- The floor of a drone's battery bay.
- Datum: the middle of the bay, with the floor's top at z 0.
- Bay: 134 mm between two 3 mm side plates and 112 mm between two 3 mm bulkheads.
- Battery: 130 mm across, 110 mm long, 146 mm tall, 3.9 kg. It stands on the floor.
- Two straps, 20 mm wide and 1.2 mm thick, go round battery and floor together, 40 mm ahead of the middle and 40 mm behind it.
- In flight the battery presses down with 115 N (3 g).
- The aircraft lands on its back, and the battery then hangs in its straps with 459 N (12 g).
- 200 a year, as light as the loads allow.

The hard case is the landing, when the straps pull the floor toward the battery with 459 N. A strap under a flat plate pulls mainly where it turns the corner. I therefore put the strap notches in the outer edges, 2 mm deep and 21 mm long. The pull then enters beside the side plates and hardly bends the floor.

The plate is 3 mm birch plywood, cut by laser and glued all round. The pull goes mostly into the side plates, so I count only the glue along them. Less the notches, that is (2 × 112 − 4 × 21) × 3 = 420 mm², so 459 N is 1.1 MPa. Birch plywood bears about 2 MPa in shear between its veneers, so the joint holds. A 32 mm tab on each side enters the side plate and places the floor before the glue sets.

Two windows of 40 × 36 mm save weight. They lie between the strap lines, so an unbroken strip 38 mm wide remains along each bulkhead, under the straps.

CAD program (FreeCAD, mm):

```python
"""Battery tray. Y points aft. The origin lies 40 behind the middle of the bay and 1.5 under the floor's top."""

import FreeCAD as App
import Part
from FreeCAD import Vector

PLY = 3
TAB = 16
LONGERON_X = 68.5
BAY_HALF = LONGERON_X - PLY / 2
BAY_Y = (-97.5, 17.5)  # the battery bay's bulkheads
BATTERY = (130, 110, 146)
STRAP_Y = (-80, 0)
STRAP_W = 20


def plate(x, y, width, height):
    """A sheet of ply with its middle at x, y."""
    return Part.makeBox(width, height, PLY, Vector(x - width / 2, y - height / 2, -PLY / 2))


middle = sum(BAY_Y) / 2
tray = plate(0, middle, 2 * BAY_HALF, BAY_Y[1] - BAY_Y[0] - PLY)
tray = tray.fuse(plate(0, middle, 2 * LONGERON_X + PLY, 2 * TAB)).removeSplitter()

cuts = []
for x in (-28, 28):
    hole = plate(x, middle, 40, 36)
    corners = [e for e in hole.Edges if e.BoundBox.ZLength > PLY / 2]
    cuts.append(hole.makeFillet(8, corners))
for hand in (1, -1):
    for y in STRAP_Y:
        cuts.append(plate(hand * (BATTERY[0] / 2 + 5), y, 10, STRAP_W + 1))

result = tray.cut(cuts)
Part.show(result)
```
